A door closer's arm ends in a shoe that is screwed to the head of the door frame, and the head's 1.2 mm stainless face is too thin to hold it. This part goes behind that face; with two doors in a cabin, 500 are needed a year. Take the shoe's middle as datum. Its two M5 screws are 17 mm to either side, 10 mm long, and pass 3 mm of shoe before they reach the face. The shoe's foot is 48 wide and 24 high. Behind the face, the flat ends 13.8 mm below the datum, where the sheet folds inward, and 18 mm above it at the open edge. The closer pushes and pulls on the shoe with up to 150 N at every passage. The back can't be reached once the frame is built in.

The screws need thread, and the thin face needs the load spread. A flat bar of 5 mm 304 does both. It is laser cut, drilled and tapped in a jig, and plug welded to the stainless face from the front, where the shoe covers the weld.

After 3 mm of shoe and 1.2 of face, 5.8 mm of screw are left. They go right through the plate, so all six turns of the M5 thread carry.

I make it 96 long, twice the shoe's foot. It reaches 24 mm past the foot at each end, so the 150 N don't work the sheet along the edge of the shoe. The height is 24, like the foot, and leaves 1.8 mm to the start of the fold below. The corners have a 2 mm radius.

The model, in CadQuery:

```python
"""Shoe backing. Plug welded behind the face of the head, for the closer's shoe."""

import cadquery as cq

BACKING_T = 5
SHOE_HOLES, SHOE_SIZE = (-17, 17), (48, 24)

result = (
    cq.Workplane("XY")
    .box(2 * SHOE_SIZE[0], SHOE_SIZE[1], BACKING_T, centered=(True, True, False))
    .edges("|Z")
    .fillet(2)
    .faces(">Z")
    .workplane(origin=(0, 0, BACKING_T))
    .pushPoints([(x, 0) for x in SHOE_HOLES])
    .hole(5)
)
```
